We need the slewing head of a six-axis robot arm, which carries its shoulder joint. Datum: slewing axis at floor level, x forward, mm.
- Slewing reducer case: seat z 186, facing down; Ø154; 16 M8 on Ø169.
- Motor adapter: seat z 216, facing down; Ø108 spigot; six M5 on Ø132. Its motor, 80 square with corners at radius 52, narrows to Ø64 at z 334 (sockets behind), reaches z 366 and goes in from above.
- Shoulder reducer case: axis x 150, z 450; seat y −10, facing −y; Ø134; 16 M6 on Ø147.
- Shoulder motor: seat y 42; Ø95; four M8 on Ø130.
- Lower arm's buffers: radius 120 about the shoulder; stop faces at −128° and 160° from upright.
- Base: top z 187. Stop dog: x 160, z 190, M8 at ±7.5°, Ø10 dowel.
- Harness: rises at radius 121, 156–200°, to a sheet lid and a side guard (seat y −140).
Peaks: 900 N m slewing, 1,029 N m shoulder. Swarf, splash. 400 a year.

The shoulder has to stand 150 mm ahead of the slewing axis while a tall motor occupies that axis. So a column rises from x 56, just clear of the motor's 52 mm corners, and leans forward to the shoulder housing. The boss under its rear stop face reaches back to x 43, above the motor's wide part; the flange's flat side passes it with 3 mm to spare as the motor is lowered in.

It is sand-cast in iron: the piece turns close to its own axis, so stiffness is worth more than low mass. The column is pocketed from the far side, which needs no closed core. The walls are not even: beside the pocket's floor they are 24 to 30 mm thick, but the web behind it grows from 16 mm at the top to 46 mm at the foot, and the foot below is solid, so the foundry must feed the casting there. Halfway up, the shoulder's peak torque stresses it by less than 10 MPa.

Its two stop faces are radial to the shoulder axis, so that the buffers meet them flat.

The disc extends behind into a tub with walls of 6 to 10 mm, where the harness branches under the lid. A kerb 8 mm high round the harness slot keeps grit out of the base. A row of M8 threads every 15° under the disc takes the stop dog. The casting is milled from four sides.

The stop dog would rock on a raw cast face, so the disc's underside has 3 mm of stock outside radius 147, milled off to z 190. This ring runs all the way round, so that the dog finds the same seat at each of its threads.

The collar of the M10 lifting eye is 25 mm across and must bear fully on a flat face. A lug 22 mm wide at its foot would taper to 19.5 mm at the top, so this one is 30 mm wide at its foot (y 19 to 49) and 27.5 mm at the top, with the thread in the middle at y 34. Its top has 3 mm of stock, milled off to z 578. The lower arm passes on the near side, so the width is on the far side: there the lug overhangs the housing by 8 mm, and clears the spot face of the shoulder motor's seat by 4 mm. The shoulder's zero hole is reamed through the whole width.

CAD program (build123d, mm):

```python
"""Turning head."""

import math
from collections import namedtuple
from functools import cache
from build123d import *

X, Y, Z = Vector(1, 0, 0), Vector(0, 1, 0), Vector(0, 0, 1)
PITCH = {3: 0.5, 4: 0.7, 5: 0.8, 6: 1, 8: 1.25, 9.728: 0.907, 10: 1.5, 12: 1.75, 14: 1, 25: 1.5, 30: 1.5}
CLEAR = {3: 3.4, 4: 4.5, 5: 5.5, 6: 6.6, 8: 9, 10: 11, 12: 13.5}
PIPE = 9.728  # ISO 7 Rp 1/8
Holes = namedtuple("Holes", "at out d depth kind through sink above", defaults=("drill", False, None, 0))  # kind: drill, tap, ream, countersink; sink: (d, depth)
Bore = namedtuple("Bore", "at out steps fits above", defaults=((), 6))  # steps: (d, depth); depth 0 is a spot face
Flat = namedtuple("Flat", "at out along size r above", defaults=(10.5, 6))
Groove = namedtuple("Groove", "at out d width")  # in a bore; "at" lies on its deeper flank
Ring = namedtuple("Ring", "at out inner outer above", defaults=(6,))  # a flat face round a boss; inner and outer are diameters
Slots = namedtuple("Slots", "at out along d travel depth")  # round-ended; travel is from centre to centre


def polar(r, degrees, z=0):
    return Vector(r * math.cos(math.radians(degrees)), r * math.sin(math.radians(degrees)), z)


def frame(origin, z_dir, x_dir=None):
    return (Plane(origin=origin, z_dir=z_dir) if x_dir is None else Plane(origin, x_dir, z_dir)).location


def point(place, *xyz):
    return (place * Pos(Vector(*xyz))).position


def way(place, *xyz):
    return point(place, Vector(*xyz).normalized()) - place.position


def circle(pcd, angles, z=0, place=Pos()):
    """Points of a bolt circle; angles is a list, or a count for even spacing."""
    return [point(place, polar(pcd / 2, a, z)) for a in ([360 * k / angles for k in range(angles)] if isinstance(angles, int) else angles)]


DIAGONALS = (45, 135, 225, 315)
SHOULDER_X = 150
SHOULDER_Z = 450
ZERO_PIN = 6  # with an axis at zero, a gauge pin passes through two reamed holes across its joint
Cycloid = namedtuple("Cycloid", "flange thick body front carrier face pcd screw out_pcd out_screw module pinion wheel gap dowel dowel_r")
S_RV = Cycloid(183, 22, 154, 40, 140, 48, 169, 8, 112, 12, 1.0, 18, 54, 42, 10, 32)
L_RV = Cycloid(159, 20, 134, 38, 118, 45, 147, 6, 94, 12, 0.8, 18, 54, 52, 10, 28)
RV_REAR = 18
SPIGOT_GROOVE = (2.3, 2)
DOWEL = {3: 8, 6: 16, 10: 24}  # ISO 8734: length by diameter
CASE_ANGLES = [11.25 + 22.5 * k for k in range(16)]
S_SEAT = 186
L_SEAT = -10
S_AXIS = frame((0, 0, S_SEAT), -Z, Y)  # in the head and in the base
L_AXIS = frame((SHOULDER_X, L_SEAT, SHOULDER_Z), -Y, -X)  # in the head
Motor = namedtuple("Motor", "square corner flange pilot pcd hole screw stator brake cap encoder shaft reach key centre")
BIG = Motor(110, 146, 10, 95, 130, 9, 8, 76, 30, 64, 32, 19, 30, 6, 5)
MID = Motor(80, 104, 8, 70, 90, 6.6, 6, 76, 30, 64, 32, 14, 30, 5, 4)
GEAR_HUB = {BIG: (30, 47), MID: (25, 40)}  # input gear's hub and its lip seal's bore, DIN 3760
CLIP_REACH = {18: 17, 15: 16, 8: 14, 6: 13}
TUB_CLIP = 15
BRANCH_CLIP = 8
BLOCK_SCREWS = (-6, 6)


def dowel_holes(at, out, d):
    return Holes(at, out, d, DOWEL[d] / 2 + 0.5, "ream")


def case_seat(axis, rv, faced):
    """Pilot bore and threads for a cycloidal reducer's case."""
    out = way(axis, Z)
    return Bore(axis.position, out, [(faced, 0), (rv.body, RV_REAR + 2)], (rv.body,)), Holes(circle(rv.pcd, CASE_ANGLES, 0, axis), out, rv.screw, 8 + rv.screw, "tap")


def spigot_groove(floor, out, d):
    return Groove(Vector(floor) + out * 1.5, out, d + SPIGOT_GROOVE[0], SPIGOT_GROOVE[1])


def motor_seat(axis, rv, motor, faced, port, above=6):
    """Pilot, seal bore and threads for a main motor, and beside it the reducer's grease port with its way."""
    out, (hub, seal), port = way(axis, -Z), GEAR_HUB[motor], [point(axis, *port, -rv.gap)]
    return (Bore(point(axis, 0, 0, -rv.gap), out, [(faced, 0), (motor.pilot, 4), (seal, 12), (hub + 4, rv.gap - RV_REAR)], (motor.pilot, seal), above),
            Holes(circle(motor.pcd, DIAGONALS, -rv.gap, axis), out, motor.screw, 2 * motor.screw + 1.5, "tap"),
            Holes(port, out, PIPE, 10, "tap"), Holes(port, out, 6, rv.gap - RV_REAR - 1))


STOCK = 3
ZERO_X = -159
LOOP_ANGLE = 135
DISC_R, DISC_LOW, DISC_TOP, DOG_R, HOUSING_R = 170, 190, 208, 160, 100
DOG_SEAT_R = 147  # from here outward the disc's underside is milled, as the stop dog bears on it
TUB_R, TUB_HALF, TUB_FRONT, TUB_WALL = 205, 118, -76, 8
LID_LOW = 257
LID_HIGH = 290
LID_RAMP = -141
LID_RELIEF = 0.3  # the lid bears on its lower seat, and liquid gasket fills this gap at the upper one
LID_SCREWS = [(-194, -36, LID_LOW), (-194, 36, LID_LOW), (-158, -108, LID_LOW), (-158, 108, LID_LOW), (-88, -108, LID_HIGH), (-88, 108, LID_HIGH)]
COLUMN = [(200, 56, 143, -56, 84, 3, 0), (240, 57, 150, -44, 74, 3, 0), (290, 58, 176, -36, 62, 3, 0), (340, 60, 202, -14, 52, 3.4, 0),
          (390, 66, 222, -8, 44, 4, 0), (440, 70, 232, -6, 36, 4, 0)]  # z, x from and to, y from and to, fullness, parting
COLUMN_POCKET = [(82, 240, 10), (126, 240, 10), (168, 332, 10), (84, 340, 10)]  # open to the far side
L_STOP_R, L_FACES = 120, (-128, 160)  # the column's two radial stop faces, in degrees from upright
L_ZERO = (-22, 117)  # from the shoulder, forward and up
HEAD_BLOCK = frame(polar(106.5, LOOP_ANGLE, DISC_LOW), -Z, polar(1, LOOP_ANGLE - 6))  # seat under the disc for the harness clip's block, toed in by 6 degrees, so that the harness meets the rim of its trough in the base gently
GUARD_Y = -140
GUARD_SCREWS = [(-63, 220), (-63, 252), (35, 220)]
BRANCH_AT = (-10, 116)  # where the S and L motor cables are clipped to the disc
TUB_CLIP_R, TUB_CLIP_ANGLE = 121, 222  # and the arm's harness, where it has risen into the tub
RISER_SLOT, RISER_ANGLES, KERB_WALL, KERB_TOP = 36, (156, 178, 200), 6, 216  # the harness rises through this slot, and a kerb keeps grit out of it
MOTOR_BASE_Z, MOTOR_BASE_PCD = S_SEAT + RV_REAR + 2, 132
S_PORT = polar(73, 80, 230)  # its way opens beside the motor base's rim
HEAD_OPS = {
    **dict(zip(("S case seat", "S case threads"), case_seat(S_AXIS, S_RV, 196))),
    "O-ring groove": spigot_groove((0, 0, MOTOR_BASE_Z + 17), -Z, 108),
    "motor base threads": Holes(circle(MOTOR_BASE_PCD, 6, MOTOR_BASE_Z + 10), -Z, 5, 9, "tap"),
    **dict(zip(("L case seat", "L case threads"), case_seat(L_AXIS, L_RV, 206))),
    **dict(zip(("L motor seat", "L motor threads", "L grease port", "L grease way"), motor_seat(L_AXIS, L_RV, BIG, 152, (-66, 0)))),
    "S grease port": Holes([S_PORT], Z, PIPE, 10, "tap"),
    "S grease way": Holes([S_PORT], Z, 6, 15),
    "dog seat": Ring((0, 0, DISC_LOW), -Z, 2 * DOG_SEAT_R, 2 * DISC_R + 2),
    "dog threads": Holes(circle(2 * DOG_R, [7.5 + 15 * k for k in range(-4, 8)], DISC_LOW), -Z, 8, DISC_TOP - DISC_LOW, "tap", True),
    "dog dowel hole": dowel_holes([(DOG_R, 0, DISC_LOW)], -Z, 10),
    "branch clip thread": Holes([(BRANCH_AT[0], BRANCH_AT[1] + CLIP_REACH[BRANCH_CLIP], DISC_LOW)], -Z, 6, DISC_TOP - DISC_LOW, "tap", True),
    "tub clip thread": Holes([polar(TUB_CLIP_R - CLIP_REACH[TUB_CLIP], TUB_CLIP_ANGLE, KERB_TOP)], Z, 6, 12, "tap"),
    "clip block screws": Holes([point(HEAD_BLOCK, x, 0, DISC_LOW - DISC_TOP) for x in BLOCK_SCREWS], Z, CLEAR[5], DISC_TOP - DISC_LOW, through=True, sink=(10, 3.5)),
    "S zero hole": Holes([(ZERO_X, 0, DISC_LOW)], -Z, ZERO_PIN, DISC_TOP - DISC_LOW, "ream", True),
    "L zero hole": Holes([(SHOULDER_X + L_ZERO[0], 49, SHOULDER_Z + L_ZERO[1])], Y, ZERO_PIN, 30, "ream", True),
    "lower lid seat": Flat((LID_RAMP - 36, 0, LID_LOW), Z, X, (80, 280)),
    "upper lid seat": Flat((-92, 0, LID_HIGH - LID_RELIEF), Z, X, (52, 280)),
    "lid threads": Holes(LID_SCREWS, Z, 5, 10, "tap"),
    "guard seat": Flat((0, GUARD_Y, 244), -Y, X, (190, 70)),
    "guard threads": Holes([(x, GUARD_Y, z) for x, z in GUARD_SCREWS], -Y, 6, 11, "tap"),
    "lifting eye seat": Flat((144, 34, 578), Z, X, (70, 44)),  # the eye's collar is 25 across
    "lifting eye thread": Holes([(146, 34, 578)], Z, 10, 18, "tap"),
}
HEAD_OPS["S case seat"] = HEAD_OPS["S case seat"]._replace(steps=[(196, 0), (S_RV.body, RV_REAR + 12), (108, 46)], fits=(S_RV.body, 108), above=4)


def radial(centre_z, degrees):
    """About a joint that lies along y: z points outward at so many degrees forward of upright, x the way they count."""
    return Pos(0, 0, centre_z) * Rot(0, degrees, 0)


UPWARD = (Align.CENTER, Align.CENTER, Align.MIN)
RISING = Plane((0, 0, 0), Z, Y)  # rows run along z and give x, then y


def outline(plane, corners):
    """A polygon; a corner with a third number is rounded by that radius."""
    with BuildSketch(plane) as sketch:
        with BuildLine():
            Polyline(*[c[:2] for c in corners], close=True)
        make_face()
        for c in corners:
            if len(c) > 2:
                fillet(sketch.vertices().sort_by_distance((c[0], c[1], 0))[0], c[2])
    return sketch.sketch


def oblong(plane, size, r, at=(0, 0)):
    with BuildSketch(plane) as sketch:
        with Locations(at):
            RectangleRounded(*size, r)
    return sketch.sketch


def slot(plane, op):
    with BuildSketch(plane) as sketch:
        SlotCenterToCenter(op.travel, op.d)
    return sketch.sketch


def drill_size(holes):
    return round(holes.d - (PITCH[holes.d] if holes.kind == "tap" else 0.2 * (holes.kind == "ream")), 1)


def drilled_depth(holes):
    """How deep the drill's full diameter goes."""
    return holes.depth + 0.6 * holes.through + (2 * PITCH[holes.d] if holes.kind == "tap" else 1.5 * (holes.kind == "ream"))


def cutter(op):
    """What one hole, bore, groove or ring takes away, with its mouth on z = 0."""
    if isinstance(op, Bore):
        line, top = [(0, op.above)], op.above
        for d, depth in op.steps:
            mouth = min(top, 0)
            lead = [(d / 2 + 0.5, top)] * (top > 0) + [(d / 2 + 0.5, mouth), (d / 2, mouth - 0.5)] if d in op.fits else [(d / 2, top)]
            line, top = line + lead + [(d / 2, -depth)], -depth
        line.append((0, top))
    elif isinstance(op, Groove):
        line = [(0, op.width), (op.d / 2, op.width), (op.d / 2, 0), (0, 0)]
    elif isinstance(op, Ring):
        line = [(op.inner / 2, 0), (op.outer / 2, 0), (op.outer / 2, op.above), (op.inner / 2, op.above)]
    else:
        r, deep, top = drill_size(op) / 2, drilled_depth(op), op.above + 0.5
        cone = (op.sink[0] - op.d) / 2 if op.kind == "countersink" else 0
        line = [(0, top)] + ([(op.sink[0] / 2, top), (op.sink[0] / 2, -op.sink[1]), (op.d / 2, -op.sink[1] - cone)] if op.sink else [(op.d / 2, top)])
        if op.through:
            line += [(op.d / 2, -op.depth - 0.6), (0, -op.depth - 0.6)]
        else:
            line += [(op.d / 2, -op.depth), (r, -op.depth)] * (op.kind != "drill") + [(r, -deep), (0, -deep - 0.364 * r)]
    with BuildPart() as tool:
        revolve(outline(Plane.XZ, line), Axis.Z)
    return tool.part


def machine(*ops):
    """Cuts faces, bores and holes from the part that is being built."""
    for op in ops:
        if isinstance(op, Flat):
            extrude(oblong(Plane(op.at, op.along, op.out), op.size, op.r), op.above, mode=Mode.SUBTRACT)
        elif isinstance(op, Slots):
            for at in op.at:
                extrude(slot(Plane(at, op.along, op.out).offset(-op.depth), op), op.depth + 0.5, mode=Mode.SUBTRACT)
        else:
            tool = cutter(op)
            with Locations(*[frame(p, op.out) * Rot(0, 0, 17) for p in (op.at if isinstance(op, Holes) else [op.at])]):
                add(tool, mode=Mode.SUBTRACT)


def quarters(x, y0, y1, z0, z1, n, mid):
    """The four curves round a section at x. Fullness 2 is an ellipse, 6 nearly square; both halves lean in from mid by 1.5 degrees of draft."""
    curves = []
    for side, high in ((1, z1 - mid), (-1, z1 - mid), (-1, z0 - mid), (1, z0 - mid)):
        half, bulge = (y1 - y0) / 2, 2 ** (-1 / n)
        b = min(1, (8 * bulge - 1) / 6)
        a, lean = (16 * bulge - 5 - 6 * b) / 4, 0.026 * abs(high) * min(1, n - 2)
        poles = [(x, (y0 + y1) / 2 + side * u * (half - lean * v), mid + high * v) for u, v in ((1, 0), (1, a), (b, b), (a, 1), (0, 1))]
        curves.append(Edge.make_bezier(*(poles if side * high > 0 else poles[::-1])))
    return curves


def even(rows, count, level=False):
    """Rows at even steps, on curves that pass through the given ones and never overshoot them; level: they run out parallel at the last."""
    rates = [[(v - u) / (b[0] - a[0]) for u, v in zip(a, b)] for a, b in zip(rows, rows[1:])]
    ends = rates[0], [1] + [0] * len(rows[0]) if level else rates[-1]
    slopes = [ends[0], *([2 * p * q / (p + q) if p * q > 0 else 0 for p, q in zip(a, b)] for a, b in zip(rates, rates[1:])), ends[1]]
    out = []
    for i in range(count):
        x = rows[0][0] + (rows[-1][0] - rows[0][0]) * i / (count - 1)
        k = sum(r[0] < x for r in rows[1:-1])
        h = rows[k + 1][0] - rows[k][0]
        t = (x - rows[k][0]) / h
        out.append([(1 + 2 * t) * (1 - t) ** 2 * a + t * (1 - t) ** 2 * h * p + t * t * (3 - 2 * t) * b + t * t * (t - 1) * h * q
                    for a, b, p, q in zip(rows[k], rows[k + 1], slopes[k], slopes[k + 1])])
    return out


def body(rows, plane):
    """A smooth solid through rows (x, y0, y1, z0, z1, fullness, mid)."""
    return Solid.make_loft([plane * Wire(quarters(*row)) for row in even(rows, 2 * len(rows) - 1)])


def tub_plan(z, inset, front):
    with BuildSketch(Plane.XY.offset(z)) as plan:
        Circle(TUB_R - inset)
        with Locations((front, 0)):
            Rectangle(TUB_R, 2 * (TUB_HALF - inset), align=(Align.MAX, Align.CENTER), mode=Mode.INTERSECT)
        fillet(plan.vertices().sort_by(Axis.X)[:2], 16 - inset)
    return plan.sketch


def riser_plan(z, width):
    with BuildSketch(Plane.XY.offset(z)) as plan:
        SlotArc(Edge.make_three_point_arc(*[polar(TUB_CLIP_R, a) for a in RISER_ANGLES]), width)
    return plan.sketch


@cache
def head_table():
    """The disc with the cable tub behind, the motor boss, and the wall that carries the cable guard."""
    ramp = LID_RAMP + 2
    with BuildPart() as table:
        extrude(tub_plan(DISC_LOW, -1.5, TUB_FRONT + 2), 110, taper=1.2)
        extrude(tub_plan(DISC_TOP, TUB_WALL + 1, TUB_FRONT + 20), 110, taper=-1.5, mode=Mode.SUBTRACT)
        for x, y, z in LID_SCREWS:
            with Locations((x, y, DISC_TOP - 1)):
                Cone(8.4, 6.5, z + 4 - DISC_TOP, align=UPWARD)
        extrude(outline(Plane.XZ, [(-230, LID_LOW + 2), (ramp + 2, LID_LOW + 2), (ramp + 2 + LID_HIGH - LID_LOW, LID_HIGH + 2), (0, LID_HIGH + 2), (0, 330), (-230, 330)]), 140, both=True, mode=Mode.SUBTRACT)
        revolve(outline(Plane.XZ, [(0, S_SEAT - STOCK), (92, S_SEAT - STOCK), (92.5, DISC_LOW), (DOG_SEAT_R + 0.3, DISC_LOW), (DOG_SEAT_R + 0.5, DISC_LOW - STOCK),
                                   (DISC_R - 0.2, DISC_LOW - STOCK), (DISC_R, DISC_LOW), (DISC_R - 0.6, DISC_TOP, 2.5), (90, DISC_TOP, 6),
                                   (86, 230, 8), (0, 230)]), Axis.Z)
        extrude(oblong(Plane.XY.offset(DISC_TOP - 1), (136, 19), 4, (-6, GUARD_Y + 6)), 25, taper=1.5)
        extrude(oblong(Plane.XY.offset(DISC_TOP - 1), (28, 34), 4, (-66, GUARD_Y + 13)), 54, taper=1.5)
        extrude(riser_plan(KERB_TOP, RISER_SLOT + 2 * KERB_WALL), DISC_TOP - 1 - KERB_TOP, taper=-2)
        extrude(oblong(Plane.XY.offset(KERB_TOP).rotated((0, 0, TUB_CLIP_ANGLE)), (50, 20), 4, (TUB_CLIP_R - 14, 0)), DISC_TOP - 1 - KERB_TOP, taper=-2)  # the clip's pad
        extrude(riser_plan(DISC_LOW - 0.5, RISER_SLOT), KERB_TOP + 1 - DISC_LOW, taper=-3, mode=Mode.SUBTRACT)
    return table.part


@cache
def head_column():
    """The column that leans forward to the shoulder housing, with its two stop faces, the rib at its foot and the lug on top."""
    far, shoulder = L_SEAT + L_RV.gap, Axis((SHOULDER_X, 0, SHOULDER_Z), Y)
    rear = Pos(SHOULDER_X, 0) * radial(SHOULDER_Z, L_FACES[0])
    with BuildPart() as column:
        add(body(COLUMN, RISING))
        extrude(outline(Plane(rear * frame((0, -14, 0), Y, Z)), [(90, 2), (L_STOP_R + 16, 2), (L_STOP_R + 16, -10, 8), (L_STOP_R + 24, -56), (90, -40)]), 32, Y)  # boss under the rear face
        revolve(oblong(Plane(rear * frame((0, -6, L_STOP_R - 4), X, Y)), (48, 48), 3), shoulder, L_FACES[1] - L_FACES[0], mode=Mode.SUBTRACT)  # the way of the lower arm's buffers
        revolve(outline(Plane((SHOULDER_X, 0, SHOULDER_Z), -Z, X), [(0, L_SEAT + 17), (62, L_SEAT + 17, 4), (64, L_SEAT - STOCK), (HOUSING_R - 1, L_SEAT - STOCK), (HOUSING_R, far - 1, 16),
                                                                   (75, far - 1), (73, far + STOCK), (0, far + STOCK)]), shoulder)
        extrude(outline(Plane.XZ.offset(-2), COLUMN_POCKET), -90, taper=-2, mode=Mode.SUBTRACT)
        extrude(oblong(Plane.XY.offset(530), (56, 30), 6, (144, 34)), 48 + STOCK, taper=1.5)  # lug for the lifting eye and the zero pin
        loft([oblong(Plane.XY.offset(DISC_TOP - 1), (18, 86), 6, (84, -71)), oblong(Plane.XY.offset(280), (10, 10), 4, (84, -29))])
    return column.part


@cache
def turning_head_skin():
    with BuildPart() as skin:
        add(head_table())
        add(head_column())
    return skin.part


with BuildPart() as head:
    add(turning_head_skin())
    machine(*HEAD_OPS.values())

result = head.part
```
